Closing the open back of a robot's elbow is this part's job. The opening's face is about 108 mm wide and reaches 47 mm above the forearm's axis and 77 mm below it, where it narrows to an 88 mm hump; it has M4 threads at (±42, 35) and (±36, −70) from that axis. A 40 mm square motor, centred 50.4 mm below the axis, stands 7.5 mm out of the face, and a coil of cables needs 22 mm. The elbow swings about a level axis 66 mm in front of this face, and the upper arm's nearest edge passes 107 mm from that axis, so nothing may reach further. Forty a year, indoors, and removable to get at the cables.

The swing decides the shape. A straight box 26 mm deep would put its lower corner √(92² + 77²) = 120 mm from the elbow's axis, and it would strike the upper arm at 107. So the cap's underside rises towards the back, by 27 mm in all, and its furthest point stays at about 106 mm.

The depth of 26 mm, less a 2.4 mm wall, leaves 23.6 mm for the cable coil. The motor's end sits in the lower part, before the slope has risen far.

The four screws stand in corner recesses, open to the outside, on lands 6 mm thick. The heads therefore stay just inside the swing, and short M4 screws do.

It is printed in ABS, tumbled, filled and painted. For 40 a year no mould pays, and printing gives the slope and the recesses at no extra cost.

The model, in CadQuery:

```python
"""Elbow cap."""

import math
import cadquery as cq


def grid(xs, ys):
    return [(x, y) for x in xs for y in ys]


def pair(half, middle=0):
    return middle - half, middle + half


CLEAR = {3: 3.4, 4: 4.5, 5: 5.5, 6: 6.6, 8: 9}
COVER_WALL = 2.4
COVER_LUG = 6
ELBOW_REAR = -66
ELBOW_HALF = 54
ELBOW_HIGH = 47
HUMP_HALF = 44
HUMP = 77
ELBOW_CAP_DEPTH = 26
ELBOW_CAP_BEVEL = 1.5
HUMP_LAND = (10, 1.5)
ELBOW_CAP_SCREWS = grid(pair(36), [-70]) + grid(pair(42), [35])


def blend(sections):
    placed = [sketch.moved(cq.Location((0, 0, at))) for at, sketch in sections]
    return cq.Workplane("YZ").placeSketch(*placed).loft(ruled=True)


def elbow_section(inset=0, hump=HUMP):
    """The elbow's outline, rounded except at its widest points and the ends of the hump's land."""
    half, high, crest = ELBOW_HALF - inset, ELBOW_HIGH - inset, HUMP_HALF - inset
    side = [(half - 10, high), (half, high - 10), (half + 0.7, 0), (half, 14 - high), (crest + 0.6, 4 - high), (crest, inset + 5 - hump),
            (crest - 3.5, inset + HUMP_LAND[1] - hump), (crest - HUMP_LAND[0], inset - hump)]
    points = side + [(-y, z) for y, z in side[::-1]]
    return cq.Sketch().polygon(points + points[:1]).vertices("not (>X or <X or <Y)").fillet(2)


def posts(size, radius, start, end):
    return (
        cq.Workplane("YZ", origin=(start, 0, 0))
        .pushPoints(corners)
        .rect(size, size)
        .extrude(end - start)
        .edges("|X")
        .fillet(radius)
    )


rear, wall = ELBOW_REAR - ELBOW_CAP_DEPTH, COVER_WALL
corners = [(y + math.copysign(8, y), z + math.copysign(8, z)) for y, z in ELBOW_CAP_SCREWS]

cap = blend([
    (ELBOW_REAR, elbow_section()),
    (ELBOW_REAR - 10, elbow_section(0.5, HUMP - 3)),
    (rear + ELBOW_CAP_BEVEL, elbow_section(2.8, HUMP - 21)),
    (rear, elbow_section(2.8 + ELBOW_CAP_BEVEL, HUMP - 23)),
])
cavity = blend([
    (ELBOW_REAR, elbow_section(wall)),
    (ELBOW_REAR - 9, elbow_section(0.5 + wall, HUMP - 3)),
    (rear + wall, elbow_section(3 + wall, HUMP - 21)),
]).cut(posts(28, 5.9, ELBOW_REAR, rear))
screws = (
    cq.Workplane("YZ", origin=(ELBOW_REAR, 0, 0))
    .pushPoints(ELBOW_CAP_SCREWS)
    .circle(CLEAR[4] / 2)
    .extrude(rear - ELBOW_REAR)
)

result = cap.cut(cavity).cut(screws).cut(posts(24, 3.9, ELBOW_REAR - COVER_LUG, rear))
```
